- Job: back wall of a round drinks cooler; lets out the fan's warm air, holds the mains cord and carries the lid's hinge.
- Datum: cabinet axis, rear is +y, z up from the worktop.
- Fits between base (z 31) and top ring (z 309.5), outer radius 136, and between side skins that end 32.4° either side of the rear.
- Two 3.5 mm screws from below and two from above, x ±57, y 116.7.
- Hinge: 4 mm pin along x at y 143, z 316. The lid's own lugs start at x ±25.9, outside this part's. The lid opens 100° and must come to rest on this part.
- Worst load: 17 N backward at the open lid's edge, 270 mm from the pin; more tips the cabinet even with a full keg.
- Air: fan rated 87 m³/h; heat sink at z 37 to 63. No finger may reach in.
- Cord bushing: hole 12.7 x 11.4, z 42.
- 30,000 a year.

The hinge load shapes this part. 17 N at 270 mm is 4.6 N·m, and a thin curved wall would bend round a short lug. Two cheeks, about 4 mm thick at x ±23.7, therefore run 66 mm down from the pin's height. Over their 59 mm of root the moment becomes a pair of forces of about 80 N, shared by both cheeks, and a 1.25 mm fillet eases the corner. Their tails stand out behind the pin as the open lid's stop.

It is moulded in ABS V0, since the mains cord enters here, with a 2.5 mm wall drawn to the rear. Pins core the screw holes from above and below and the hinge holes from the sides.

Warm air leaves through 42 upright slots in three rows, 52 cm² in all. Each is 4 mm wide, too narrow for a finger. A small flat round the cord's hole gives the bushing an even seat on the curved wall.

CAD program (FreeCAD, mm):

```python
"""Rear cover."""

import math
import FreeCAD as App
import Part
from FreeCAD import Vector

R, WALL = 136, 2.5
SKIN_Z = 31
SEAM_Z = 316
RIM_Z = 309.5
REAR_SCREWS = [(-57, 116.7), (57, 116.7)]
BOSS_H, PILOT_D, PILOT_ENDS = 13.5, 2.8, (SKIN_Z + 11.5, RIM_Z - 11.5)
REAR_EDGE = 147.6
VENT_W, VENT_H, VENT_PITCH, VENT_COUNT, VENT_ROWS = 4, 32, 7.5, 14, (70, 106, 142)
CORD_Z = 42
HINGE_AT = (0, 143, SEAM_Z)
HINGE_PIN = 4
CHEEK_T = 4
CHEEK_X = 23.7
CHEEK_DOWN = 66


def pad(origin, length, width, h, draft):
    """A boss with a rectangular foot that narrows over h."""
    less = abs(h) * math.tan(math.radians(draft))
    wires = []
    for dy, a, b in ((0, length / 2, width / 2), (h, length / 2 - less, width / 2 - less)):
        corners = [(-a, -b), (a, -b), (a, b), (-a, b), (-a, -b)]
        wires.append(Part.makePolygon([origin + Vector(dx, dy, dz) for dx, dz in corners]))
    return Part.makeLoft(wires, True, True)


def arc_face(first, second):
    """A face between two arcs of three points each, their ends joined by lines."""
    edges = [
        Part.Arc(*first),
        Part.LineSegment(first[2], second[0]),
        Part.Arc(*second),
        Part.LineSegment(second[2], first[0]),
    ]
    return Part.Face(Part.Wire([e.toShape() for e in edges]))


def ring(r0, r1, z0, z1, bearing):
    """A curved wall about z, from the bearing round the rear to its mirror image."""
    half = math.radians(180 - bearing)
    s, c = math.sin(half), math.cos(half)
    face = arc_face(
        [Vector(-r1 * s, r1 * c, z0), Vector(0, r1, z0), Vector(r1 * s, r1 * c, z0)],
        [Vector(r0 * s, r0 * c, z0), Vector(0, r0, z0), Vector(-r0 * s, r0 * c, z0)],
    )
    return face.extrude(Vector(0, 0, z1 - z0))


def panel_bosses(body, screws):
    """An upright screw boss at each corner of a panel, and a rib between them."""
    column = Part.makeCylinder(R - WALL / 2, RIM_Z - SKIN_Z, Vector(0, 0, SKIN_Z))
    for x, y in screws:
        outline = [(x - 0.6, y - 2), (x + 0.6, y - 2), (x + 0.85, y + 10), (x - 0.85, y + 10), (x - 0.6, y - 2)]
        rib = Part.makePolygon([Vector(px, py, SKIN_Z + 2) for px, py in outline])
        lugs = Part.Face(rib).extrude(Vector(0, 0, RIM_Z - SKIN_Z - 4))
        for z in (SKIN_Z + BOSS_H / 2, RIM_Z - BOSS_H / 2):
            lugs = lugs.fuse(pad(Vector(x, y + 10, z), 7.6, BOSS_H + 0.15, -13.8, draft=0.6))
        body = body.fuse(lugs.common(column))
    body = body.removeSplitter()
    for z, mouth in zip(PILOT_ENDS, (SKIN_Z, RIM_Z)):
        for x, y in screws:
            body = body.cut(
                Part.makeCylinder(PILOT_D / 2, abs(mouth - z), Vector(x, y, z), Vector(0, 0, mouth - z))
            )
    return body


y, z = HINGE_AT[1:]
cover = ring(R - WALL, R, SKIN_Z, RIM_Z, REAR_EDGE)
cover = panel_bosses(cover, REAR_SCREWS)

# hinge cheeks; the open lid rests on their tails
outline = [
    (y - 7, z),
    (y - 7, RIM_Z - 0.2),
    (132.5, RIM_Z - 0.2),
    (132.5, z - CHEEK_DOWN),
    (y + 16, z - 2),
    (y + 16, z + 7),
    (y, z + 7),
]
points = [Vector(-30, py, pz) for py, pz in outline]
knuckle = Part.Arc(
    points[-1], Vector(-30, y - 7 * math.sqrt(0.5), z + 7 * math.sqrt(0.5)), points[0]
)
profile = Part.Wire([Part.makePolygon(points), knuckle.toShape()])
cheeks = Part.Face(profile).extrude(Vector(60, 0, 0))
cheeks = cheeks.cut(Part.makeCylinder(HINGE_PIN / 2 + 0.1, 60, Vector(-30, y, z), Vector(1, 0, 0)))
left, right = [
    pad(Vector(x, 132, z), CHEEK_T + 0.2, 2 * CHEEK_DOWN, 30, draft=0.6) for x in (-CHEEK_X, CHEEK_X)
]
cover = cover.fuse([cheeks.common(left), cheeks.common(right)]).removeSplitter()
roots = [
    e
    for e in cover.Edges
    if abs(math.hypot(e.CenterOfMass.x, e.CenterOfMass.y) - R) < 0.01
    and abs(e.CenterOfMass.x) < CHEEK_X + CHEEK_T
    and e.Length > CHEEK_DOWN / 2
]
cover = cover.makeFillet(WALL / 2, roots)

vents = [((k - (VENT_COUNT - 1) / 2) * VENT_PITCH, row) for row in VENT_ROWS for k in range(VENT_COUNT)]
r, h = VENT_W / 2, (VENT_H - VENT_W) / 2
slot = arc_face(
    [Vector(r, R + 1, h), Vector(0, R + 1, h + r), Vector(-r, R + 1, h)],
    [Vector(-r, R + 1, -h), Vector(0, R + 1, -h - r), Vector(r, R + 1, -h)],
).extrude(Vector(0, -15, 0))
cover = cover.cut([slot.translated(Vector(x, 0, row)) for x, row in vents])

cover = cover.cut(Part.makeCylinder(17 / 2, 1, Vector(0, R - 0.3, CORD_Z), Vector(0, 1, 0)))
# for a strain relief bushing, 12.7 x 11.4
r, h = 6.35, 11.4 / 2
w = math.sqrt(r**2 - h**2)
bushing = arc_face(
    [Vector(w, R, CORD_Z + h), Vector(r, R, CORD_Z), Vector(w, R, CORD_Z - h)],
    [Vector(-w, R, CORD_Z - h), Vector(-r, R, CORD_Z), Vector(-w, R, CORD_Z + h)],
).extrude(Vector(0, -4, 0))
cover = cover.cut(bushing)

result = cover
Part.show(result)
```
